We need 500 bearings a year, two for each mower. They carry the shaft that raises and lowers the cutting deck. All distances run from the outer face of the frame rail.

- The rail is 8 mm thick and has a 44 mm bore.
- The shaft is 40 mm in diameter. It swings about 42° when the cutting height is changed, and otherwise stands still and shakes.
- Outside, a crank on the shaft has its inner face 5 mm from the rail. It must bear on something softer than itself, with 0.3 to 1 mm of clearance at each end of the shaft.
- Inside, the lift lever comes to within 13 mm of the rail's outer face.
- Radial load with the deck jammed and the actuator at full force: 10 kN.
- Wet grass, dust and washing water; greasing can't be relied on.

Slow swinging under load, with dirt and little grease, suits a plain bush in phosphor bronze. It is turned from bar in one piece with its flange.

- Outside diameter 44.05 mm, a press fit in the 44 mm bore.
- Bore 40.1 mm, which leaves the shaft 0.05 to 0.1 mm of play once the bush is pressed in.
- The flange is 56 mm across and 4.4 mm thick. It takes the crank's side thrust and leaves 0.6 mm of the 5 mm gap as clearance.
- The sleeve reaches 11 mm inward, 2 mm short of the lever. That is longer than the rail is thick and gives more bearing length. The shaft can slide 0.6 mm before a crank meets its flange, and the sleeve stays 1.4 mm clear of the lever even then. A sleeve of 12.5 mm would end only 0.5 mm short, so the lever would strike it 0.1 mm before the crank meets the flange. It could push the bush that far outward, and the sleeve's end would take side thrust that is meant for the other bush's flange.

The bore bears over 14.2 mm, so 10 kN makes 10,000 / (40.1 × 14.2) = 18 MPa, which is modest for this bronze at such low speed. Chamfers at both ends of the bore lead the shaft in, and one on the sleeve starts it in the rail.

The part in CadQuery (millimetres):

```python
"""Shaft bush."""

import cadquery as cq

BUSH_FLANGE = 5
LIFT_SHAFT_D = 40
SHAFT_SEAT = 44


def turned(profile):
    """A profile of radii and heights, revolved about z."""
    return cq.Workplane("XZ").polyline(profile).close().revolve(360, (0, 0), (0, 1))


bore, seat, flange = LIFT_SHAFT_D / 2 + 0.05, SHAFT_SEAT / 2 + 0.025, BUSH_FLANGE - 0.6

result = turned([(bore + 0.5, -flange), (28, -flange), (28, 0), (seat, 0), (seat, 10.5), (seat - 0.5, 11), (bore + 0.7, 11), (bore, 10.3), (bore, 0.5 - flange)])
```
